The pilot of a spraying drone tells its heading by a light on the arm's tip, and this part closes that light and spreads it sideways. It is screwed to a flat plate 53.6 mm wide with M2 threads at x ±23.6, y 13 and -7 from the light's axis, over a 2 mm sponge seal that should be squeezed to 1.3 mm, and it covers a round board 33 mm across with three LEDs. The bumper around it will get a window to suit, and its nose lies about 22 mm in front of the plate at the axis and leans forward toward the top, so the part must stay behind that; knocks, hose jets, -30 to 50 °C, 1,500 a year.

It must be clear and take knocks in the cold, so it is moulded in PC with a 2 mm wall. The shape is a cup with a shield outline about 42 mm wide, which clears the 33 mm board. Its front is curved to 200 mm radius and leans forward with the bumper, about 21 mm from the plate at the axis. Fifteen upright flutes at a pitch of 3 mm spread the light sideways; the inside is smooth.

A flange 2 mm thick presses the seal, with four ears for the screws outside it. Feet 1.3 mm high under the ears stand on the plate, so the seal is squeezed equally however hard the screws are turned, and the flange isn't bent. The mould parts on the flange's upper face, which keeps flash off the sealing face.

At -30 °C PC cracks from sharp inside corners when it is knocked. So the corners are rounded to 1 mm where the front meets the wall inside, where the wall meets the flange's upper face and at the roots of the ears; that still clears the screw heads by over 0.5 mm. The grooves between the flutes lie on the very face that is knocked, so they are rounded too, to 0.5 mm. That leaves them 0.34 mm deep, where sharp ones would be 0.4 mm, so the flutes still spread the light.

The model, in CadQuery:

```python
"""Lens. x and y are measured from the light's axis, y up; z points forward from the flange's sealing face, which lies 1.3 in front of the plate."""

import cadquery as cq

CLEAR = {2: 2.4, 3: 3.4, 4: 4.5, 5: 5.5, 6: 6.6}
GASKET_FITTED = 1.3
DRAFT = 1
LENS_OUTLINE = ((17.5, 20), (21.5, 2), (19, -13.5), (0, -21.5))
LENS_CORNERS = (6, 20, 10, 20)
LENS_WALL, LENS_FLANGE, LENS_FLANGE_T, LENS_FOOT_D = 2, 1.5, 2, 4.6
LENS_SCREWS, LENS_EAR = tuple((side * x, y) for x, y in ((23.6, 13), (23.6, -7)) for side in (-1, 1)), 3
LENS_SWEEP_R, LENS_SWEEP_AT = 200, (44, -175.5)
FLUTES, FLUTE_PITCH, FLUTE_H = 15, 3, 0.4
LENS_ROUND, GROOVE_ROUND = 1, 0.5  # inside corners, and grooves between the flutes: in the cold PC cracks from sharp ones


def shield(grow=0):
    """The outline of the lens."""
    points = [*LENS_OUTLINE, *((-x, y) for x, y in LENS_OUTLINE[-2::-1])]
    outline = cq.Face.makeFromWires(cq.Wire.makePolygon([cq.Vector(x, y, 0) for x, y in points[::-1]], close=True))
    for (x, y), radius in zip(LENS_OUTLINE, LENS_CORNERS):
        corners = [v for v in outline.Vertices() if abs(abs(v.X) - x) + abs(v.Y - y) < 0.01]
        outline = outline.fillet2D(radius, corners)
    wire = outline.outerWire()
    if grow:
        wire = wire.offset2D(grow)[0]
    return cq.Workplane("XY").newObject([wire]).toPending()


def lens_flange():
    flange = shield(LENS_FLANGE).extrude(LENS_FLANGE_T)
    for x, y in LENS_SCREWS[1::2]:
        ears = cq.Workplane("XY").center(0, y).slot2D(2 * x + 2 * LENS_EAR, 2 * LENS_EAR).extrude(LENS_FLANGE_T)
        flange = flange.union(ears)

    def at_root(edge):
        c = edge.Center()
        return abs(c.x) < LENS_SCREWS[1][0] - 0.01 and any(abs(abs(c.y - y) - LENS_EAR) < 0.01 for _, y in LENS_SCREWS)

    return flange.edges("|Z").filter(at_root).fillet(LENS_ROUND)  # the ears' roots


def lens_body(wall):
    """The fluted cup; with a wall, the smooth room in it."""
    half = FLUTES * FLUTE_PITCH / 2
    radius = LENS_SWEEP_R - wall - FLUTE_H
    flute = (FLUTE_PITCH**2 / 4 + FLUTE_H**2) / (2 * FLUTE_H)  # a flute's own radius
    centre = radius + FLUTE_H - flute
    rise = ((flute + GROOVE_ROUND) ** 2 - FLUTE_PITCH**2 / 4) ** 0.5  # from a flute's centre up to a groove's
    share = GROOVE_ROUND / (flute + GROOVE_ROUND)  # the arcs of flute and groove meet tangentially
    side, floor = FLUTE_PITCH / 2 * share, centre + rise - GROOVE_ROUND
    end, edge = half - side, radius if wall else centre + rise * (1 - share)
    front = (
        cq.Workplane("XZ", origin=(0, *LENS_SWEEP_AT))
        .moveTo(end, edge)
        .lineTo(end, radius - 40)
        .lineTo(-end, radius - 40)
        .lineTo(-end, edge)
    )
    for x in [] if wall else [k * FLUTE_PITCH - half for k in range(FLUTES)]:
        if x > -half:
            front = front.threePointArc((x, floor), (x + side, edge))
        front = front.threePointArc((x + FLUTE_PITCH / 2, radius + FLUTE_H), (x + FLUTE_PITCH - side, edge))
    front = front.close().revolve(30, (0, 0, 0), (1, 0, 0))
    body = shield(-wall).extrude(30, taper=DRAFT).intersect(front)
    if wall:  # the corner where front and wall meet inside
        body = body.faces(">Z").edges().fillet(LENS_ROUND)
    return body


lens = lens_body(0).union(lens_flange())
rim = lens.faces("|Z").faces(">Z").val().innerWires()[0]
lens = lens.newObject(rim.Edges()).fillet(LENS_ROUND)  # where the wall meets the flange
lens = lens.cut(lens_body(LENS_WALL))
# the feet set the seal's squeeze
feet = cq.Workplane("XY").pushPoints(LENS_SCREWS).circle(LENS_FOOT_D / 2).extrude(-GASKET_FITTED)
holes = cq.Workplane("XY").pushPoints(LENS_SCREWS).circle(CLEAR[2] / 2).extrude(LENS_FLANGE_T, both=True)
lens = lens.union(feet).cut(holes)

result = lens
```
